Above each leg of a drone, two 2 mm frame plates run 26 mm apart, and four M4 screws pass down through both into the leg's bracket, at 8 mm inboard and outboard and 9 mm fore and aft of the leg's centre. A one-sided landing pushes the skid up with about 700 N, 73 mm outboard of that centre, and the plates alone would bend. Fill the gap so that they don't: motor controllers stand 14.6 mm inboard of the centre, a wall 17 mm outboard and posts 35 mm fore and aft. It's for 120 pieces a year, in damp outdoor air.

The landing makes 700 N x 73 mm = 51 N·m. Across screws 16 mm apart that is 3.2 kN up on one side and down on the other. A solid block between the plates lets them take it as push and pull, working together.

I make it 26 mm across and 28 mm fore and aft, which leaves 2.75 mm of metal outside each 4.5 mm screw hole and clears the controllers by 1.6 mm. Half its section, about 250 mm², carries 3.2 kN at 13 MPa, so there is metal to spare. A 14 mm bore through the middle takes out about 11 g and still leaves 2.8 mm to the screw holes.

It is milled from 6061: outline, bore and holes in one set-up, then faced to 26 mm, the dimension that matters. The four outside corners are rounded to 4 mm, which a cutter of any size does on its way round the outline. Anodising keeps it from corroding.

The model, in OpenSCAD:

```openscad
// Leg block. Clamped between the plates over each leg, so that a landing pulls and pushes them and doesn't bend them.

$fn = 96;

CLEAR_4 = 4.5;  // ISO 273, medium

// A point and its three mirror images.
function both(x, y) = [[x, y], [-x, y], [-x, -y], [x, -y]];

FRAME_GAP = 26;
LEG_BOLTS = both(8, 9);
LEG_BLOCK = [26, 28];
LEG_BLOCK_R = 4;
LEG_BLOCK_BORE = 14;

module holes(points, d) {
    for (p = points)
        translate(p) circle(d = d);
}

// A rectangle with corners of radius r.
module rounded_rectangle(size, r) {
    offset(r = r)
        square([size[0] - 2 * r, size[1] - 2 * r], center = true);
}

linear_extrude(height = FRAME_GAP)
    difference() {
        rounded_rectangle(LEG_BLOCK, LEG_BLOCK_R);
        holes([[0, 0]], LEG_BLOCK_BORE);
        holes(LEG_BOLTS, CLEAR_4);
    }
```
